Between a belt tensioner's fixed cone and its swinging arm we need a bearing that also damps the arm by friction.

The aluminium cone has a radius of 24.75 mm at its front face (z = 0) and narrows to the rear at 15° a side, down to z -46. The arm's bore has the same taper with a radius of 26.28 mm at z = 0, and ends at z -44.5. A spring pushes the arm forward with 520 N, which wedges the taper together.

The arm swings through 54° and shakes constantly. All sliding must be on the cone, so the part has to turn with the arm without backlash; grooves may be cast in the arm out to radius 26 and back to z -12. Aim for about 6 N m of friction. No grease, no servicing, -40 to 120 °C; 100,000 a year.

A thin plastic cone fills the gap: 1.5 mm of wall, measured radially, and 0.03 mm of play that the thrust closes. It runs from z -0.5 to -44.5, so the load spreads over 44 mm of taper.

It is moulded in PA6, in a lubricated grade. With a coefficient of 0.15, 520 N / sin 15° × 0.15 × 0.019 m gives about 6 N m. Plain dry PA6 could double that, so the grade has to be proved by test.

Six keys stand on its outside near the front. They narrow from 2.5 mm to 1.4 mm towards the rear. The cone pushes the bushing back into the arm, so the keys wedge in their grooves and leave no backlash. At 6 N m each carries only about 40 N.

A slit along the whole length, 2 mm wide at the small end and about 1 mm at the front, lets the wall close on the cone. Keys, taper and slit all draw along the axis, so a plain two-part mould makes it.

The model, in FreeCAD:

```python
"""Bushing."""

from math import radians, tan
import FreeCAD as App
import Part
from FreeCAD import Vector

play = 0.03
cone_r = 24.75
dish_r = 20.25
cone_angle, cone_end, sleeve_end = 15, -46, -44.5
bush_wall, bush_top, slit_a, slit_w = 1.5, -0.5, 77, 2
keys, key_a, key_w, key_r, key_z = 6, 27, 2.5, 25.9, -11
bore_r = cone_r + play + bush_wall  # the spring's thrust closes this play
hub_r = 33

X, Z = Vector(1, 0, 0), Vector(0, 0, 1)


def on_cone(r, z):
    """The point at z of the pivot's taper that has radius r at the arm's face."""
    return Vector(r + z * tan(radians(cone_angle)), 0, z)


def taper(r, low, high):
    return Part.makeCone(on_cone(r, low).x, on_cone(r, high).x, high - low, Vector(0, 0, low))


def bush_keys():
    """The tapered ribs that wedge in the arm's grooves, so that the bushing turns with it."""
    d = (bush_top - key_z) * tan(radians(3))
    key = Part.makeWedge(
        dish_r + d, key_z, -key_w / 2 + d, -key_w / 2, dish_r,
        key_r - d, bush_top, key_w / 2 - d, key_w / 2, key_r,
    ).rotated(Vector(), X, 90)
    return [key.rotated(Vector(), Z, key_a + i * 360 / keys) for i in range(keys)]


# the wedge narrows along its y, which is then turned up to z
slit_d = -cone_end * tan(radians(0.6))
slit = Part.makeWedge(
    0, cone_end, -slit_w / 2, -slit_w / 2 + slit_d, slit_d,
    hub_r, 0, slit_w / 2, slit_w / 2 - slit_d, hub_r - slit_d,
).rotated(Vector(), X, 90).rotated(Vector(), Z, slit_a)

result = (
    taper(bore_r, sleeve_end, bush_top)
    .multiFuse(bush_keys())
    .cut(taper(cone_r + play, sleeve_end, bush_top))
    .cut(slit)
    .removeSplitter()
)
Part.show(result)
```
